- The product is a thin stretch glove that measures how far a healthy hand's fingers bend.
- This part holds a film bend sensor against the inside of the glove's back, along one finger and over its knuckle.
- The sensor is 112.2 mm long, 6.35 mm wide and 0.45 mm thick, with a rounded tip. Only its tail is fixed, by glue to this part behind the knuckle, and a twin wire leaves it there; the rest must be free to slide as the finger bends.
- The part is sewn to the glove's back and lies between sensor and skin.
- The finger's back is about 20 mm wide, and the part should not be felt at its sides.
- Make 15,000 a year.

A film that is held along its whole length would be dragged by the stretching glove and read the stretch as bend. So the pocket holds it by the tail alone and only keeps the rest in line, and the seam must stay off the film. Across the tail's end the seam is left open for the wire.

I make it a flat strip of cloth, 12 mm wide and 118 mm long. That gives at least 2.8 mm all round the 6.35 mm film, enough for a seam 1.5 mm from the edge, and still leaves about 4 mm of the finger's back free on each side. A strip of 9 mm by 114.5 mm would be too narrow to sew. It leaves 1.3 mm on each side of the film, and a 0.8 mm needle in the middle of that leaves about 0.25 mm of cloth to the edge, which tears out, and as little to the film. At the tail's square corners such a strip, rounded, leaves only 0.5 mm in all.

The cloth is 0.5 mm thick, so film and pocket together add less than 1 mm under the glove. The corners are rounded to 3 mm so that none of them curls up against the skin. A plain outline like this is cut from the roll on a steel-rule die.

The part in CadQuery (millimetres):

```python
"""Long sensor pocket."""

import cadquery as cq

SENSOR_L = {"short": 73.7, "long": 112.2}
POCKET_W = 12  # leaves 2.8 on each side of the film, for a seam 1.5 from the edge
POCKET_T = 0.5

result = (
    cq.Workplane("XY")
    .box(POCKET_W, SENSOR_L["long"] + 5.8, POCKET_T, centered=(True, True, False))
    .edges("|Z")
    .fillet(3)
)
```
